- Carries one end of the fence on a door-boring machine and lets it be set nearer to the bits or further away.
- Datum: x forward from the rear of two M6 threads in the table's end face, z from the table's surface.
- Threads: x 0 and x 181, both at z -28.
- Fence: 40 mm square section lying at z 0. A slot in its underside holds an M8 nut, 17.5 mm out from the table's end face.
- The fence's centre must travel from x 18 to x 201 and clamp anywhere between.
- The supporting face must be set level with the table at assembly.
- Doors slide out over this end, so nothing may stand above z 0.
- A rail end plate occupies everything behind x -37.
- Load: 100 N of push on the fence.
- 300 a year.

One face bolts to the table's end and the other carries the fence, so this is an angle: 3.04 mm S235, laser cut with its slots and folded once. It is 253 mm long, with a 49 mm leg and a 31 mm lip.

The lip's slot is 8.4 mm wide and 191 mm long. An M8 screw from below runs 183 mm in it, which is the travel asked for, and nothing shows above the table. The slot's edge lies about 7 mm outside the bend, so folding in a narrow die doesn't pull it out of shape.

Two upright slots in the leg, 7 mm wide, take the M6 screws and let the lip be set level with the table before they are tightened. The lower corners are rounded to 10 mm, because people walk past this end. So are the lip's two outer corners, which stand 31 mm out from the table and, if left square, could cut someone who brushes past. The bracket is coated after folding.

The model, in CadQuery:

```python
"""Right fence bracket.

x 0 lies 133 mm in front of the rear M6 thread, y 0 on the table's end face, z 0 on the table's surface.
TABLE_Z and the heights in BRACKET_SCREWS are measured from the floor.
"""

import cadquery as cq

PLATE = 3.04
TABLE_Z = 800
BRACKET_BACK, BRACKET_FRONT = -169, 84
BRACKET_H = 49
BRACKET_LIP = 31
BRACKET_SCREWS = [(-133, 772), (48, 772)]
BRACKET_SLOT = (-115, 68)  # the fence screw's places at the two ends of its travel
BRACKET_SLOT_W, BRACKET_CORNER = 8.4, 10
HEIGHT_SLOT_L, HEIGHT_SLOT_W, HEIGHT_SLOT_DROP = 14, 7, 6
FENCE_SCREW_OUT = 17.5


# sheet bent with an inside radius of one thickness
bracket = (
    cq.Workplane("YZ")
    .workplane(offset=BRACKET_BACK)
    .moveTo(BRACKET_LIP, 0)
    .lineTo(2 * PLATE, 0)
    .tangentArcPoint((0, -2 * PLATE), relative=False)
    .lineTo(0, -BRACKET_H)
    .lineTo(PLATE, -BRACKET_H)
    .lineTo(PLATE, -2 * PLATE)
    .tangentArcPoint((2 * PLATE, -PLATE), relative=False)
    .lineTo(BRACKET_LIP, -PLATE)
    .close()
    .extrude(BRACKET_FRONT - BRACKET_BACK)
    .edges("|Y")
    .edges("<Z")
    .fillet(BRACKET_CORNER)
    .edges("|Z")
    .edges(">Y")  # the lip's outer corners
    .fillet(BRACKET_CORNER)
)

# height setting
height_slots = (
    cq.Workplane("XZ")
    .pushPoints([(x, z - TABLE_Z - HEIGHT_SLOT_DROP) for x, z in BRACKET_SCREWS])
    .slot2D(HEIGHT_SLOT_L + HEIGHT_SLOT_W, HEIGHT_SLOT_W, 90)
    .extrude(-PLATE)
)

# fence setting
fence_slot = (
    cq.Workplane("XY")
    .center(sum(BRACKET_SLOT) / 2, FENCE_SCREW_OUT)
    .slot2D(BRACKET_SLOT[1] - BRACKET_SLOT[0] + 8, BRACKET_SLOT_W)
    .extrude(-PLATE)
)

result = bracket.cut(height_slots).cut(fence_slot)
```
